This panel closes the front and both sides of a battery crane's cabinet. Datum: front face, machine's middle, floor; y runs backward, z up.

- Deck at z 210, 750 mm wide; roof underside at z 1007. A rear hood starts at y 412.
- M6 threads in posts behind both sides: y 60 and 396, z 260, 610 and 960.
- Side at x +375: an opening to reach an oil filler, at least 230 × 160 mm, centred at y 228, z 652. The filler's 40 mm mouth lies near the upper front corner, at x 336, y 120, z 724, and leans outward. The opening's lid has four M5 screws at ±106 and ±104.5 mm.
- Boxes, each with two M4 screws one above the other and a 22 mm lead hole:
  - front: x −320, z 935, pitch 106; x 338, z 900, pitch 156
  - side at x −375: y 335, z 445, pitch 236, lead 95 mm higher (230 V charging inlet); y 120, z 680, pitch 66
- Lead-acid batteries and a charger inside need 120 cm² of vents near the top.
- 20 a year, for use indoors.

One sheet folded into a U covers three sides with two bends and no corner seams. I use 2 mm DC01, which bends cleanly, takes paint and is stiff enough to carry the boxes. Laser cutting makes every opening in the flat, so 20 a year need no tools.

The shell is 750 mm wide, 410 mm deep and 797 mm high. It ends 2 mm short of the rear hood, so that the two never fight over one line.

- **Vents:** twelve slots of 70 × 9 mm on each side, centred between z 860 and 960, where warm air and battery gas collect. Each opens 6.1 cm², 147 cm² in all. Plain slots avoid a louvre tool.
- **Filler opening:** 260 × 185 mm with 10 mm corners, room for a hand. Its upper edge is only 20 mm above the middle of the filler's mouth, so a straight funnel doesn't fit; oil goes in through one with a flexible spout.
- **Threads:** 2 mm of sheet holds a thread poorly. The lid's 7 mm holes and the boxes' 6 mm holes take rivet nuts.
- **Post screws:** the usual 6.6 mm holes would give the M6 screws only 0.3 mm each way, and welded posts are easily 1 mm out. These twelve holes are therefore 9 mm, which gives 1.5 mm, with an 18 mm washer under each head.
- **Earth:** the charging inlet brings 230 V to this painted sheet. Without an earth point, a loose live wire could leave the whole shell live and blow no fuse. So an M5 weld stud, 16 mm long, stands on the front's inner face at x −335, z 850, kept free of paint, for a lead to the inlet's earth. I ask the wiring's designer for that lead, 2.5 mm² in green and yellow. On a side, the stud would catch on the front post as the shell slides on.

The cut edges get a 0.3 mm break for the hands.

The part in CadQuery (millimetres):

```python
"""Cabinet shell."""

import math
import cadquery as cq

EDGE_BREAK = 0.3  # brushed onto the cut edges of the large plates, sheets and tubes that a hand meets
POST_HOLE = 9  # for M6 with an 18 mm washer, since welded posts are easily 1 mm out
RIVET_NUT = {4: (6, 10), 5: (7, 12), 6: (9, 14)}  # hole and length
HALF = 375
DECK_TOP = 210
SHEET = 2
SHEET_BEND = 2
CABINET_TOP = 1007
SEAM_Y = 411
POST_Y = (45, SEAM_Y)
POST_SCREW = 15
PANEL_SCREW_Z = (260, 610, 960)
VENT_SLOT, VENT_WAY, VENT_Y, VENT_Z = (70, 9), 25, (190, 290), range(860, 961, 20)
DOOR, DOOR_AT, DOOR_LAP = (260, 185), (228, 652), 24  # in the side at x +375, at the oil filler
KEY_BOX, KEY_AT = (60, 90, 35), (-320, 935)
SOCKET_BOX, SOCKET_BOX_AT = (56, 140, 45), (338, 900)
INLET_BOX = (66, 220, 36)
INLET_AT = (335, 445)
HAND_PUMP_BOX = (50, 50, 6)
HAND_PUMP_AT = (120, 680)
EARTH_STUD, EARTH_STUD_AT = (5, 16), (-335, 850)  # M5 weld stud on the front's inner face, kept free of paint
GLAND = 22, 19, 6  # the sleeve by which the leads of a box pass the sheet
EAR = 8


def ears(box, at):
    return [(at[0], at[1] + end * (box[1] / 2 + EAR)) for end in (1, -1)]


def lead_hole(box, at):
    """Where the lead of a box on the cabinet passes through the sheet."""
    return (at[0], at[1] + (box[1] / 2 - 15 if box == INLET_BOX else 0))


def is_cut_edge(edge):
    """True for the rims of the cut faces, not for lines through the sheet or along the bends."""
    through = math.isclose(edge.Length(), SHEET, abs_tol=1e-4)
    upright = math.isclose(edge.Length(), height, abs_tol=1e-4)
    return not through and not (upright and edge.Center().y < SEAM_Y / 2)


height = CABINET_TOP - DECK_TOP
depth = SEAM_Y - 1

inside = (
    cq.Workplane("XY", origin=(0, SHEET, DECK_TOP))
    .box(2 * (HALF - SHEET), depth - SHEET, height, centered=(True, False, False))
    .edges("|Z and <Y")
    .fillet(SHEET_BEND)
)
shell = (
    cq.Workplane("XY", origin=(0, 0, DECK_TOP))
    .box(2 * HALF, depth, height, centered=(True, False, False))
    .edges("|Z and <Y")
    .fillet(SHEET_BEND + SHEET)
    .cut(inside)
)

vents = (
    cq.Workplane("YZ")
    .pushPoints([(y, z) for y in VENT_Y for z in VENT_Z])
    .slot2D(*VENT_SLOT, VENT_WAY)
    .extrude(HALF, both=True)
)
door = (
    cq.Workplane("YZ", origin=(HALF, *DOOR_AT))
    .rect(*DOOR)
    .extrude(-SHEET)
    .edges("|X")
    .fillet(10)
)
shell = shell.cut(vents).cut(door)
shell = shell.edges().filter(is_cut_edge).chamfer(EDGE_BREAK)

post_holes = (
    cq.Workplane("YZ")
    .pushPoints([(y, z) for y in (POST_Y[0] + POST_SCREW, SEAM_Y - POST_SCREW) for z in PANEL_SCREW_Z])
    .circle(POST_HOLE / 2)
    .extrude(HALF, both=True)
)
door_holes = (
    cq.Workplane("YZ", origin=(HALF, *DOOR_AT))
    .rarray(DOOR[0] - 2 * DOOR_LAP, DOOR[1] + DOOR_LAP, 2, 2)
    .circle(RIVET_NUT[5][0] / 2)
    .extrude(-SHEET)
)
shell = shell.cut(post_holes).cut(door_holes)

front = cq.Workplane("XZ"), -SHEET, {KEY_BOX: KEY_AT, SOCKET_BOX: SOCKET_BOX_AT}
side = cq.Workplane("YZ", origin=(-HALF, 0, 0)), SHEET, {INLET_BOX: INLET_AT, HAND_PUMP_BOX: HAND_PUMP_AT}
for plane, inward, boxes in (front, side):
    ear_holes = (
        plane.pushPoints([ear for box, at in boxes.items() for ear in ears(box, at)])
        .circle(RIVET_NUT[4][0] / 2)
        .extrude(inward)
    )
    lead_holes = (
        plane.pushPoints([lead_hole(box, at) for box, at in boxes.items()])
        .circle(GLAND[0] / 2)
        .extrude(inward)
    )
    shell = shell.cut(ear_holes).cut(lead_holes)

earth_stud = (
    cq.Workplane("XZ", origin=(EARTH_STUD_AT[0], SHEET, EARTH_STUD_AT[1]))
    .circle(EARTH_STUD[0] / 2)
    .extrude(-EARTH_STUD[1])
)

result = shell.union(earth_stud)
```
